Two steel uprights of a rolling trolley need a cross member. It also receives a heavy table top when this is tilted up and locked. Heights are from the floor and widths from the trolley's middle.

- Uprights: 40 mm square with 4 mm corner radii, inner faces 474.5 mm either side of the middle.
- Two upright steel keepers, 35 mm wide and 4 mm thick, stand on the member's top face at 372 mm height, 315 mm either side of the middle. Each takes 260 N horizontally, 28 mm above that face.
- Stops on the raised top touch the member's front face from 346 mm upward. That face lies 10 mm in front of the uprights' centre plane.
- Indoor use, 20,000 a year.

I use stock S235 tube, 40 x 20 x 1.5 mm, sawn square to 949 mm so that it fits between the uprights and can be MIG welded to them. The 20 mm depth, centred on the uprights, puts the front face where the stops need it. It also leaves 6 mm of flat on each side for the weld. The 40 mm height covers the whole contact zone of the stops.

The keepers' pull bends the bar across its thin direction: 260 N x 159.5 mm is about 41 N·m, or 38 MPa. The wall is therefore set by welding, not by strength.

Welding closes both ends, so a 4 mm hole in the middle of the lower wall lets the hot air out. It faces the floor and can't be seen.

The model, in CadQuery:

```python
"""Trolley bar, drawn from one end along z. x points up; x = 0 is the bar's axis, 352 mm above the floor."""

import cadquery as cq

TUBE, WALL = 40, 1.5
CROSSBAR = (40, 20, WALL)
LINK = (15, 20, 1.2)
PLAY = 0.25
VENT = 4
LEG_X = 420
SHORT_SPACER, LONG_SPACER = 4, 15
LINK_X = LEG_X + TUBE / 2 + SHORT_SPACER + PLAY + LINK[0] / 2
TROLLEY_X = LINK_X + LINK[0] / 2 + PLAY + LONG_SPACER + TUBE / 2
TROLLEY_BAR = 2 * TROLLEY_X - TUBE


def tube(section, length):
    """Steel tube along z."""
    width, depth, wall = section
    outer = cq.Workplane("XY").rect(width, depth).extrude(length).edges("|Z").fillet(2 * wall)
    inner = (
        cq.Workplane("XY")
        .rect(width - 2 * wall, depth - 2 * wall)
        .extrude(length)
        .edges("|Z")
        .fillet(wall)
    )
    return outer.cut(inner)


length = TROLLEY_BAR

vent = cq.Workplane("YZ", origin=(0, 0, length / 2)).circle(VENT / 2).extrude(-TUBE)

result = tube(CROSSBAR, length).cut(vent)  # vent for welding
```
